Where 18 overlapping coils leave the front of a servo motor's stator, neighbouring coils may belong to different phases of a 220 V supply and need insulation between them. Each gap is a flat plane, parallel to the motor's axis and 21 mm from it. The pressed coil ends fill radii from 24.2 to 34.9 mm and rise 14.5 mm from the stack, but inside a radius of 29.5 mm they stay under 5.5 mm, because a bearing hub of 27 mm radius ends 7 mm from the stack. Slot films stand 2 mm out of the stack, and the housing's bore has a radius of 37 mm. The parts are pushed in by hand before lacing and varnishing, and work at about 140 °C. A year's need is 360,000.

The insulation has to show a little beyond the copper's inner, outer and front edges, yet keep off the hub, so it copies the coil ends' stepped outline: an L.

Laid flat along the slanting gap, the foot is 16.4 mm long and 3 mm high, and the upright is 8 mm wide and rises to 15 mm from the stack. That puts its edge 0.5 mm above the coils, and 0.1 to 0.2 mm past them at the outer and inner radius. The step lies at a radius of 29 mm, 2 mm outside the hub. The lower edge starts 3 mm from the stack, so it stays clear of the slot films.

A 0.2 mm laminate of PET film and polyester fleece is stiff enough to push between the coils and takes little of their room. Plain PET film is rated for 130 °C (class B), 10 °C short of the 140 °C here, and would turn brittle early; the laminate is rated for 155 °C (class F), which leaves 15 °C to spare. A steel-rule die cuts it in one stroke; the 0.8 mm corners don't catch on the wires. Varnish holds it, so it needs no tabs or glue.

The part in build123d (millimetres):

```python
"""Front phase paper."""

from math import sqrt
from build123d import *

FILM_T = 0.2  # laminate of PET film and polyester fleece, class F
PAPER_OFFSET, PAPER_FROM, PAPER_CORNER = 21, 3, 0.8
FRONT_PAPER = [(24, PAPER_FROM), (35, PAPER_FROM), (35, 15), (29, 15), (29, 6), (24, 6)]  # radius, from the stack


def paper_outline(corners):
    """A phase paper laid flat: along its slant, and from the stack."""
    return [(sqrt(r * r - PAPER_OFFSET ** 2), z) for r, z in corners]


corners = FRONT_PAPER

with BuildPart() as paper:
    with BuildSketch() as outline:
        Polygon(*paper_outline(corners), align=None)
        fillet(outline.vertices(), PAPER_CORNER)
    extrude(amount=FILM_T)

result = paper.part
```
